Six identical legs swing on a toy bee, 600,000 a year. They carry no weight, but children pull them. Sizes are from the pivot's axis and the plane of the leg's inner face.

- Pivot: a 7.5 mm post that steps to 6 mm at 1.2 mm outboard and ends at 2.9 mm, where a screw with a 7.2 mm washer seats.
- Link eyes, 11.2 mm across, turn just behind the pivot, from 0.3 mm inboard.
- At 17.7 mm above the pivot the leg carries a link (bore 7.7, from 0.3 to 2.7 mm inboard) and, beyond it, a wing (bore 6.2, from 3.0 to 5.4). On the front legs one link with a collar takes both places, with the same bores. A cap with a 3 mm stem, 4.6 long, is glued in and closes these.
- Shoe: a socket 8.6 by 4.9 mm, its floor 25 mm below the pivot and its middle 12 mm outboard. It is glued on.
- Loads: about 12 N from a link, more near the ends of its stroke; 90 N pull on the shoe.

The shoe sits 12 mm outboard of the leg's inner face, so the shank bows outward below the hub and then runs straight down into the socket. Everything is one ABS moulding, including the top pin, which saves a separate pin at each of 600,000 legs.

That pin follows its two neighbours: 7.5 mm thick in the link, 6 mm in the wing, 5.7 mm long. It is bored for the cap's stem, which also keeps the section thin. The hub repeats the post's step, with 7.7 mm for the first 1.5 mm and 6.2 mm beyond. Its floor is 2.6 mm up, so the washer tightens on the post and leaves the leg 0.3 mm of float each way, 0.6 mm in all.

The shank is 8.8 mm wide with a channel along its inner side, leaving two 2.3 mm cheeks. They run on behind the hub as short ribs that stop clear of the link eyes. The 90 N pull bends this region most, and its inside corners need testing.

CAD program (CadQuery, mm):

```python
"""Leg. The hub's axis is z, outward; the thigh points to +y."""

import math
import cadquery as cq

DRAFT = 0.6  # degrees
LEAD = 0.3  # lead-in chamfers
THIGH = 17.7
PIVOT_D, PIVOT_BORE, FLOAT = 6, 6.2, 0.3
SEAT_D, SEAT_BORE, HUB_SEAT = 7.5, 7.7, 1.5  # posts, crank pins and top pins are this thick up to their last step, and so far into a hub
LINK_T = 2.4
LINK_EYE = 11.2
INNER_Y = 32.7  # from the bee's middle to the wing's layer
OUTER_Y = INNER_Y + LINK_T + FLOAT  # from the bee's middle to the layer of the links next to the leg
LEG_Y = OUTER_Y + LINK_T + FLOAT
LEG_T, THIGH_TOP_R, HUB_D, HUB_H, HUB_RING_D, HUB_RING_H, HUB_RECESS_D, HUB_FLOOR = 3.8, 5.4, 14.3, 4.8, 10.6, 0.5, 8.3, 2.6
LOBE_D, LOBE_DROP = 11.4, 3.3
PIN_HOLE_D, PIN_HOLE_DEEP = 4, 2.8
CAP_STEM_D = 3
CAP_STEM_L = 4.6
PIN_L, PIN_STEP = LEG_Y - INNER_Y + FLOAT, LINK_T + FLOAT
SHANK_W, SHANK_T, ANKLE_OUT, ANKLE_DROP, LEG_END, SOLE_DROP = 8.8, 4.8, 12, 21, 25, 33
SHANK_RIB, SHANK_RIB_H = 2.5, 2  # the channel's two ribs run on behind the hub
SIDES = (-1, 1)


def sin(angle):
    return math.sin(math.radians(angle))


def cos(angle):
    return math.cos(math.radians(angle))


def tan(angle):
    return math.tan(math.radians(angle))


def turned(profile, u=0, v=0):
    """A solid of revolution through (radius, height) points, standing at u, v."""
    return cq.Workplane("XZ").polyline(profile).close().revolve(360, (0, 0, 0), (0, 1, 0)).translate((u, v, 0))


def peg(d, tip, root, u=0, v=0, draft=DRAFT):
    """A boss or a cored hole, d across at its tip and wider toward its root."""
    return turned([(0, tip), (d / 2, tip), (d / 2 + abs(root - tip) * tan(draft), root), (0, root)], u, v)


def rib(u0, u1, v0, v1, tip, root, draft=DRAFT):
    """A rib or a pocket, of the given outline at its tip and wider toward its root."""
    g = abs(root - tip) * tan(draft)
    return (
        cq.Workplane("XY", origin=((u0 + u1) / 2, (v0 + v1) / 2, root))
        .rect(u1 - u0 + 2 * g, v1 - v0 + 2 * g)
        .workplane(offset=tip - root)
        .rect(u1 - u0, v1 - v0)
        .loft(ruled=True)
    )


def bore(d, start, end, lead=LEAD, draft=0, v=0):
    """A bore along z, d across at its end, with a lead-in at its start."""
    way, mouth = math.copysign(1, end - start), d / 2 + abs(end - start) * tan(draft)
    return turned([(0, start), (mouth + lead, start), (mouth, start + way * lead), (d / 2, end), (0, end)], 0, v)


SHANK_FRONT = [(-6.9, HUB_H - 0.3), (-12.3, 11.1), (-ANKLE_DROP, ANKLE_OUT + SHANK_T / 2)]
SHANK_BACK = [(-11.6, 0), (-15.1, 6.2), (-ANKLE_DROP, ANKLE_OUT - SHANK_T / 2)]

shank_sides = (
    cq.Workplane("XZ")
    .polyline([(-SHANK_W / 2, 0), (SHANK_W / 2, 0), (SHANK_W / 2 - 20 * tan(1), 20), (20 * tan(1) - SHANK_W / 2, 20)])
    .close()
    .extrude(SOLE_DROP)
)
shank = (
    cq.Workplane("YZ", origin=(-SHANK_W, 0, 0))
    .moveTo(*SHANK_FRONT[0])
    .threePointArc(SHANK_FRONT[1], SHANK_FRONT[2])
    .lineTo(-LEG_END + 0.1, SHANK_FRONT[2][1])
    .lineTo(-LEG_END, SHANK_BACK[2][1])
    .lineTo(*SHANK_BACK[2])
    .threePointArc(SHANK_BACK[1], SHANK_BACK[0])
    .lineTo(-HUB_D / 2 + 1, 0)
    .lineTo(-HUB_D / 2 + 1, SHANK_FRONT[0][1])
    .close()
    .extrude(2 * SHANK_W)
    .intersect(shank_sides)
)
front = shank.faces().filter(lambda f: f.normalAt().z > 0.3 and f.Center().z > LEG_T)
shank = front.edges().filter(lambda e: abs(e.Center().x) > 1).fillet(1.1)

# on the shank's inner side
roof, end = ANKLE_OUT + 0.7, 1.4 - LEG_END
channel = (
    cq.Workplane("YZ", origin=(-SHANK_W, 0, 0))
    .moveTo(-10.4, 4.4)
    .threePointArc((-14.4, 9.7), (-ANKLE_DROP + 0.5, roof))
    .lineTo(end + 0.2, roof)
    .lineTo(end, -1)
    .lineTo(-10.2, -1)
    .close()
    .extrude(2 * SHANK_W)
    .intersect(rib(SHANK_RIB - SHANK_W / 2, SHANK_W / 2 - SHANK_RIB, -SOLE_DROP, 0, roof + 1, -2, draft=1))
)

right, left = [cq.Vector(side * THIGH_TOP_R * cos(12), THIGH + THIGH_TOP_R * sin(12), 0) for side in (1, -1)]
thigh = cq.Wire.assembleEdges(
    [
        cq.Edge.makeThreePointArc(right, cq.Vector(0, THIGH + THIGH_TOP_R, 0), left),
        cq.Edge.makeTangentArc(left, cq.Vector(-sin(12), -cos(12), 0), cq.Vector(-3.9, 4, 0)),
        cq.Edge.makeLine(cq.Vector(-3.9, 4, 0), cq.Vector(3.9, 4, 0)),
        cq.Edge.makeTangentArc(right, cq.Vector(sin(12), -cos(12), 0), cq.Vector(3.9, 4, 0)),
    ]
)
leg = cq.Workplane("XY").add(thigh).toPending().extrude(LEG_T, taper=1).faces(">Z").edges().fillet(1)
for d, drop, high in ((LOBE_D, LOBE_DROP, LEG_T), (HUB_D, 0, HUB_H)):
    leg = leg.union(peg(d - 0.1, high, 0, 0, -drop, draft=1).edges(">Z").fillet(0.9))
leg = leg.union(turned([(0, HUB_H - 0.1), (HUB_RING_D / 2, HUB_H - 0.1), (HUB_RING_D / 2 - 0.3, HUB_H + HUB_RING_H), (0, HUB_H + HUB_RING_H)]))
leg = leg.union(shank.cut(channel))

clear, toe = -LINK_EYE / 2 - 0.5, SHANK_BACK[0][0]
for side in SIDES:
    leg = leg.union(
        cq.Workplane("YZ", origin=(side * (SHANK_W / 2 - SHANK_RIB + 0.3), 0, 0))
        .polyline([(toe, 0), (toe + SHANK_RIB_H, -SHANK_RIB_H), (clear - 0.8, -SHANK_RIB_H), (clear, 0)])
        .close()
        .extrude(side * (SHANK_RIB - 0.35))
    )

leg = (
    leg.cut(bore(SEAT_BORE, 0, HUB_SEAT))
    .cut(bore(PIVOT_BORE, HUB_SEAT, HUB_H, 0.2))
    .cut(peg(HUB_RECESS_D, HUB_FLOOR, HUB_H + 1))
    .cut(rib(-1.5, 1.5, HUB_D / 2 + 0.6, THIGH - SEAT_D / 2 - 1, LEG_T - 1.7, 0))
)

thick, thin = SEAT_D / 2, PIVOT_D / 2  # the top pin: thick in a link, thin in the wing
leg = leg.union(
    turned(
        [
            (0, 0),
            (thick + LEAD, 0),
            (thick, -LEAD),
            (thick, 0.4 - PIN_STEP),
            (thick - 0.4, -PIN_STEP),
            (thin + LEAD, -PIN_STEP),
            (thin, -PIN_STEP - LEAD),
            (thin, LEAD - PIN_L),
            (thin - LEAD, -PIN_L),
            (0, -PIN_L),
        ],
        0,
        THIGH,
    )
)
leg = leg.cut(bore(CAP_STEM_D + 0.03, -PIN_L, CAP_STEM_L - PIN_L + 0.3, 0.2, DRAFT, THIGH))
leg = leg.cut(
    turned(
        [
            (0, LEG_T - PIN_HOLE_DEEP),
            (PIN_HOLE_D / 2 - 0.05, LEG_T - PIN_HOLE_DEEP),
            (PIN_HOLE_D / 2, LEG_T - 0.25),
            (PIN_HOLE_D / 2 + 0.25, LEG_T),
            (0, LEG_T),
        ],
        0,
        THIGH,
    )
)

result = leg
```
